Needed: the fixed core of a flat outrunner motor that drives a drone rotor directly. Yearly quantity: 1,200.

Datum: the motor's seat, z = 0, with the rotor toward +z.

- The seat is 1.5 mm nylon with a central hole 8.9 mm across, open for 8 mm below. Three 1.8 mm pilot holes for thread-forming screws lie on a 6.7 mm radius.
- The stator has a 19 mm bore and a 4 mm stack whose lower face lies at z = 3. Its windings start 22.6 mm across and stand 1.8 mm past the stack.
- Two bearings, 3 × 7 × 3 mm, carry the shaft. The upper one's outer face lies at z = 11.7, and the turning bell starts 0.3 mm above it.
- Thrust is up to 7.5 N either way, and torque up to 0.16 N m.
- Outdoor air should reach the windings.
- The stator's air gap is 0.3 mm, so the bearings must run true to the stator.

The 0.3 mm air gap decides the process: bearing seats and stator seat have to share one axis. A round piece of 6061, turned from bar, gives that cheaply and leads heat away from the windings.

A central tube, 8.8 mm across, runs from z = −1.8 to 11.7 and drops into the seat's hole. Using that depth puts the bearings' middles 10.5 mm apart. Their seats are 6.99 mm for a light press, and each ends at a shoulder where the bore narrows to 6 mm.

The flange is 20 mm across and 3 mm high. It carries the stack on a narrow ledge and stays inside the windings. Above it an 18.94 mm spigot leaves 0.03 mm of glue all round.

Three 2.4 mm screw holes pass down between tube and spigot. The torque puts only 0.16/(3 × 0.0067) = 8 N on each screw. Six 3.8 mm holes between them take out metal. Outside the flange, the way to the windings stays open for air.

The model, in build123d:

```python
"""Motor base."""

from build123d import *

M2_CLEAR = 2.4
BEARING_W = 3
BEARING_SEAT = 6.99
TUBE_D, TUBE_BORE, TUBE_END, TUBE_TOP = 8.8, 6, -1.8, 11.7
BASE_D, BASE_SHOULDER, BASE_TOP, BASE_CIRCLE, BASE_VENT = 20, 3, 7.5, 6.7, 3.8
BASE_VENT_ANGLES = (40, 80)  # two between each pair of screws
STATOR_BORE = 19
STATOR_SEAT = STATOR_BORE - 0.06
EDGE = 0.3  # lead-in chamfers


def half_section(points):
    """A turned piece's half section through (radius, z) points."""
    return Plane.XZ * Face(Wire.make_polygon(points))


tube, seat, bearing, bore = TUBE_D / 2, STATOR_SEAT / 2, BEARING_SEAT / 2, TUBE_BORE / 2
with BuildPart() as piece:
    revolve(half_section([
        (bearing + 0.2, TUBE_END), (tube - 0.2, TUBE_END), (tube, TUBE_END + 0.2), (tube, 0), (BASE_D / 2, 0), (BASE_D / 2, BASE_SHOULDER),
        (seat, BASE_SHOULDER), (seat, BASE_TOP - EDGE), (seat - EDGE, BASE_TOP), (tube, BASE_TOP), (tube, TUBE_TOP - 0.2), (tube - 0.2, TUBE_TOP),
        (bearing + 0.2, TUBE_TOP), (bearing, TUBE_TOP - 0.2), (bearing, TUBE_TOP - BEARING_W), (bore, TUBE_TOP - BEARING_W),
        (bore, TUBE_END + BEARING_W), (bearing, TUBE_END + BEARING_W), (bearing, TUBE_END + 0.2)]), Axis.Z)
    with PolarLocations(BASE_CIRCLE, 3):
        Hole(M2_CLEAR / 2)
    for angle in BASE_VENT_ANGLES:
        with PolarLocations(BASE_CIRCLE, 3, angle):
            Hole(BASE_VENT / 2)

result = piece.part
```
